- Change gear that a lathe's operator fits by hand to cut certain metric threads. It drives a 127-tooth wheel, module 2 and 14 mm wide, at 56:127.
- Datum: the free end of the drive shaft, 20 mm diameter. A 6 mm wide key lies from 6 to 26 mm.
- The 127-tooth wheel runs from 0 to 14 mm. A 120-tooth wheel turns beside it from 16 to 30 mm, and this gear must not touch it.
- The gear must not wander along the shaft. The last 30 mm of the shaft are free for it.
- When not in use it hangs on a 20 mm peg, with 30 mm of length for each gear.
- Torque up to 19 N m. Dry, under a cover; 300 a year.

The ratio asks for 56 teeth of module 2, a wheel of 116 mm over the tips. The teeth are 14 mm wide and stand at one end, so that they meet only the 127-tooth wheel.

The hub behind them fills the 30 mm that shaft and peg allow. It gives the key its full length, and at 32 mm diameter it stays far below the neighbouring wheel's teeth. The bore is 20.03 mm, so the gear slides on by hand.

Tooth load is small: 19 N m / 56 mm = 340 N, about 30 N/mm² at the root. Plain C45, turned, hobbed and blackened, is enough.

The key carries the torque, so the gear only has to be kept in place. One M6 set screw does that, through the hub opposite the keyway. The wall there is 6 mm, just the length of the screw, and nothing stands out.

The model, in FreeCAD:

```python
"""End gear 56."""

import math
import FreeCAD as App
import Part
from FreeCAD import Vector

KEY = {20: (6, 6, 3.5, 2.8)}  # by shaft: width, height, depth in the shaft, in the hub
SLIP = 0.03
BACKLASH = 0.12
END_MODULE = 2
END_GEAR_X = (98, 128)
END_GEAR_W = 14


def polar(radius, angle):
    return Vector(radius * math.cos(math.radians(angle)), radius * math.sin(math.radians(angle)), 0)


def tooth_outline(module, count):
    """Involute teeth of 20 degrees, one of them on +x."""
    pitch, pressure = module * count / 2, math.radians(20)
    thick = module * math.pi / 2 - BACKLASH
    base, tip, root = pitch * math.cos(pressure), pitch + module, pitch - 1.25 * module

    def half(r):
        roll = math.acos(min(base / r, 1))
        return math.degrees(thick / (2 * pitch) + math.tan(pressure) - pressure - math.tan(roll) + roll)

    edges = []
    for k in range(count):
        angle = 360 * k / count
        rising = [polar(r, angle - half(r)) for r in (root, pitch, tip)]
        falling = [polar(r, angle + half(r)) for r in (tip, pitch, root)]
        following = polar(root, angle + 360 / count - half(root))
        edges += [
            Part.Arc(*rising).toShape(),
            Part.LineSegment(rising[-1], falling[0]).toShape(),
            Part.Arc(*falling).toShape(),
            Part.LineSegment(falling[-1], following).toShape(),
        ]
    return Part.Face(Part.Wire(edges))


def hub_gear(module, count, wide, bore=20, hub=32, long=24, screw=6):
    """A keyed gear from z = 0, with its hub and set screw above it."""
    gear = tooth_outline(module, count).extrude(Vector(0, 0, wide))
    gear = gear.fuse(Part.makeCylinder(hub / 2, long - wide, Vector(0, 0, wide))).removeSplitter()
    gear = gear.cut(Part.makeCylinder((bore + SLIP) / 2, long))

    width, _, _, deep = KEY[bore]
    keyway = Part.makeBox(bore / 2 + deep, width + SLIP, long, Vector(0, -(width + SLIP) / 2, 0))
    gear = gear.cut(keyway)

    return gear.cut(Part.makeCylinder(screw / 2, hub / 2 + 1, Vector(0, 0, long - 6), Vector(-1, 0, 0)))


count = 56

result = hub_gear(END_MODULE, count, END_GEAR_W, long=END_GEAR_X[1] - END_GEAR_X[0])
Part.show(result)
```
